A crank carries this link round a 2.5 mm radius, 730 times a minute, always level, and it works three legs on the robot's right. Datum: the crank pin's axis at the robot's mid-plane; x outward, y to the tail, z up.

- Crank: 2.9 mm pin; its arm's face is at x 13.25.
- Front and rear leg panels hang from hinge lines at x 17.8, z −10, over y −40.4 to −27.4 and 30.6 to 43.6. Each pulls down with 0.7 N, on a web of 0.1 mm cloth that runs up past the link's edge and is glued 3 mm onto its top.
- Middle hip plate: upright, inner face at x 17.85. It has a 3.1 mm hole at y −15.2, z −13.6 and a slot 3.7 by 0.8 mm at y 1.8, z −9.5. It pushes up with 1.7 N.
- End plates: 0.7 mm thick, upright at y −48.9 and 49.7, each with a slot 4.6 by 0.8 mm at x 18.4, z −9.5.

A stalled motor puts 3.2 N on the pin. 50,000 a year.

Over 100 mm long and loaded at six places, the link has to be stiff but light. I cut it from 0.7 mm PET and fold it: a level top, a fin up to the crank pin, and flanges down. Fin, ribs and flanges overlap along the length, so from y −37 to 44 the top is never left as a bare strip.

- The top's edge is at x 17.75, right over the leg hinges, so pushes pass from edge to edge.
- Between fin and rear rib the top is cut back by 0.6 mm with R0.5 corners. Otherwise the folds would end in sharp corners where the link bends at every turn. The other fold ends, at y −37 and 44 and at both flanges, are still drawn sharp and may crack: each needs a round notch of R0.5 too, cut from the folded side so that the top keeps its width.
- Each end is a 4.4 mm tongue with a 0.6 mm hook. At 5 mm over the hook it enters the 4.6 mm slot only at a slant, and stays once the plate is square.
- A hooked tongue between the flanges takes the middle leg's load directly; a rivet through the front flange keeps the hip plate on it.

CAD program (FreeCAD, mm):

```python
"""Right drive link, from the crank pin's axis. Outward is -X here; Y points to the tail, Z up."""

import FreeCAD as App
import Part
from FreeCAD import Vector
from math import cos, hypot, radians, sin, tan

X = Vector(1, 0, 0)
Y = Vector(0, 1, 0)
Z = Vector(0, 0, 1)
SHEET = 0.7
FABRIC = 0.1
GAP = 0.15
SKIN = (SHEET + FABRIC) / 2  # from the middle of a panel to the middle of the web on it
BEND = 1.5 * SHEET  # middle radius of a fold, whose inside radius is one thickness
ROUND = 99  # as a corner radius: as large as the two edges allow
HOLE = 3.1
FRAME_X = 24.5
FRAME_Y = 50.4
HANGER_Y = FRAME_Y - SHEET - 0.02  # middle of the fixed panel at each end, from which a linkage reaches down to the end plate
RAIL_X = FRAME_X + SHEET
CRANK_Z, THROW = 27, 2.5
HIP_X, SPAN = RAIL_X - SKIN, 7  # outer hinges of the corner legs; from there to the inner hinges
LINK_X = HIP_X - SPAN
HIP_Z = 17
MIDDLE_HIP_Y = -0.8
FIN_X, FIN_R, LOBE_Y = 13.7, 3.8, 16.5
RIB_Z, RIB_ENDS = 21, (-37, 44)  # the fin runs on as a rib past the corner legs
RIB_GAP, RELIEF, RELIEF_R = (15, 25), 0.6, 0.5  # between fin and rear rib the top is cut back, so that neither of their folds ends in a sharp corner there
LINK_Z = HIP_Z + GAP + SHEET / 2  # middle of the link's flat top, whose edge stands right over the front and rear leg panels
FLANGE_X, MIDDLE_RIVET = LINK_X + SKIN - SHEET, (-15.2, 13.4)
TONGUE_X, TONGUE_W, HOOK, SLOT_PLAY = 18.4, 4.4, 0.6, 0.1
PLATE_TONGUE = (1.4, 4.4)  # from the middle hip: the link's tongue, which takes the leg's load straight from the hip plate
END_Y = HANGER_Y - SKIN
UPPER, UPPER_ANGLE, KNEE, LOWER, LOWER_ANGLE = 7.6, 35, 3, 7.5, 52  # that linkage's panels: lengths from hinge to hinge, and angles from the plumb line
UPPER_WAY = Vector(0, sin(radians(UPPER_ANGLE)), -cos(radians(UPPER_ANGLE)))
LOWER_WAY = Vector(0, -sin(radians(LOWER_ANGLE)), -cos(radians(LOWER_ANGLE)))
KNEE_TOP = UPPER_WAY * UPPER - X.cross(UPPER_WAY) * (2 * SKIN)
KNEE_LOW = KNEE_TOP - Z * KNEE
FLAP_TOP = KNEE_LOW + LOWER_WAY * LOWER + X.cross(LOWER_WAY) * (2 * SKIN)


def fitted(corners):
    """Corners (point, radius) with each radius cut down to what its two edges allow, and how far its arc reaches."""
    out = []
    for k, (point, radius) in enumerate(corners):
        near = corners[k - 1], corners[(k + 1) % len(corners)]
        slope = tan((near[0][0] - point).getAngle(near[1][0] - point) / 2)
        reach = min(radius / slope, *((p - point).Length * (0.49 if r else 0.9) for p, r in near))
        out.append((point, reach * slope, reach))
    return out


def contour(corners):
    """The closed wire through corners (point, radius)."""
    arcs, edges = [], []
    for k, (point, radius, reach) in enumerate(fitted(corners)):
        back, forth = ((corners[j % len(corners)][0] - point).normalize() for j in (k - 1, k + 1))
        middle = point
        if radius:
            middle = point + (back + forth).normalize() * (hypot(reach, radius) - radius)
        arcs.append((point + back * reach, middle, point + forth * reach, radius))
    for k, (start, middle, end, radius) in enumerate(arcs):
        edges.append(Part.LineSegment(arcs[k - 1][2], start).toShape())
        if radius:
            edges.append(Part.Arc(start, middle, end).toShape())
    return Part.Wire(edges)


def flange(x, way, corners, hole=None):
    """A panel at x that is folded up (way 1) or down (way -1) from the flat top, and its fold.

    A corner is (y, z) or (y, z, radius). The first two are the ends of the fold.
    """
    start, end = corners[0][0], corners[1][0]
    fold_x, fold_z = x + way * BEND, LINK_Z + way * BEND
    outline = [(start, fold_z), (end, fold_z), *corners[2:]]
    face = Part.Face(contour([(Vector(x - SHEET / 2, y, z), r[0] if r else 0) for y, z, *r in outline]))
    panel = face.extrude(X * SHEET)
    if hole:
        panel = panel.cut(Part.makeCylinder(HOLE / 2, SHEET, Vector(x - SHEET / 2, *hole), X))
    low, high = LINK_Z - SHEET / 2, LINK_Z + SHEET / 2
    section = [Vector(fold_x, y, z) for y, z in ((start, low), (end, low), (end, high), (start, high), (start, low))]
    fold = Part.Face(Part.makePolygon(section)).revolve(Vector(fold_x, start, fold_z), Y, 90)
    return [panel, fold]


def make_left_drive_link():
    """The left link: a flat top and a fin up to the crank pin. Ribs and flanges overlap along its length."""
    edge, half, neck = LINK_X - FABRIC / 2, TONGUE_W / 2, (SHEET + SLOT_PLAY) / 2
    fin_fold, flange_fold = FIN_X + BEND, FLANGE_X - BEND  # where the flat top ends and the folds begin

    def tongue(way):
        """The end that is hooked into an end plate at a slant, and stays there once the plate stands square."""
        flap = way * END_Y + FLAP_TOP.y - SKIN + THROW
        back, face = flap - way * neck, flap + way * neck
        shoulder = [(edge, back - way * 4.2), (TONGUE_X + 3.4, back - way * 2.6, 1), (TONGUE_X + 3.4, back), (TONGUE_X + half, back)]
        hook = [(TONGUE_X + half, face), (TONGUE_X + half + HOOK, face), (TONGUE_X + half - 0.7, face + way * 2, 0.5), (TONGUE_X - half + 0.9, face + way * 2, 0.5)]
        return [*shoulder, *hook, (TONGUE_X - half, face), (TONGUE_X - half, back), (fin_fold, back)]

    (front, rear), (fin_end, rib_start) = RIB_ENDS, RIB_GAP
    root = LINK_Z + 1.8
    fin = [(front, LINK_Z), (fin_end, LINK_Z), (fin_end, root, 0.5), (FIN_R, 22.5, 3), (FIN_R, CRANK_Z + FIN_R, ROUND), (-FIN_R, CRANK_Z + FIN_R, ROUND), (-FIN_R, 22.5, 3), (-13, RIB_Z, 10), (front, RIB_Z, 1)]
    rib = [(rib_start, LINK_Z), (rear, LINK_Z), (rear, RIB_Z - 1, 1), (29, RIB_Z, 2), (rib_start, root, 0.5)]
    lobe = [(6.5, LINK_Z), (29, LINK_Z), (29, 14, 0.5), (27.5, 14, 2), (LOBE_Y, 8.7, 13), (6.5, 14.4, 0.5)]
    tab = [(-24, LINK_Z), (-10.3, LINK_Z), (-10.3, 10.2, 1), (-21, 10.2, 1), (-24, 13.5, 1)]
    flanges = [*flange(FIN_X, 1, rib), *flange(FLANGE_X, -1, lobe), *flange(FLANGE_X, -1, tab, MIDDLE_RIVET)]
    # Between the flanges a tongue passes through the middle hip plate and hooks behind it
    ahead, behind = (MIDDLE_HIP_Y + y for y in PLATE_TONGUE)
    face = FLANGE_X + 1.5 * SHEET + SLOT_PLAY / 2
    hook = [(edge, ahead), (face + 1.2, ahead, 0.5), (face + 1.2, behind + HOOK, 0.5), (face, behind + HOOK), (face, behind), (edge, behind)]
    middle = [(edge, -26), (flange_fold, -24), (flange_fold, -10.3), (edge, -8.5), *hook, (edge, 5), (flange_fold, 6.5), (flange_fold, 29), (edge, 30.3)]
    relief_x = fin_fold + RELIEF
    relief = [(fin_fold, rib_start), (relief_x, rib_start, RELIEF_R), (relief_x, fin_end, RELIEF_R), (fin_fold, fin_end)]
    corners = [*reversed(tongue(-1)), *middle, *tongue(1), *relief]
    outline = contour([(Vector(x, y, LINK_Z - SHEET / 2), r[0] if r else 0) for x, y, *r in corners])
    top = Part.Face(outline).extrude(Z * SHEET)
    return top.multiFuse([*flange(FIN_X, 1, fin, (0, CRANK_Z)), *flanges]).removeSplitter()


result = make_left_drive_link().mirror(Vector(0, 0, 0), X).translated(Vector(0, 0, -CRANK_Z))
Part.show(result)
```
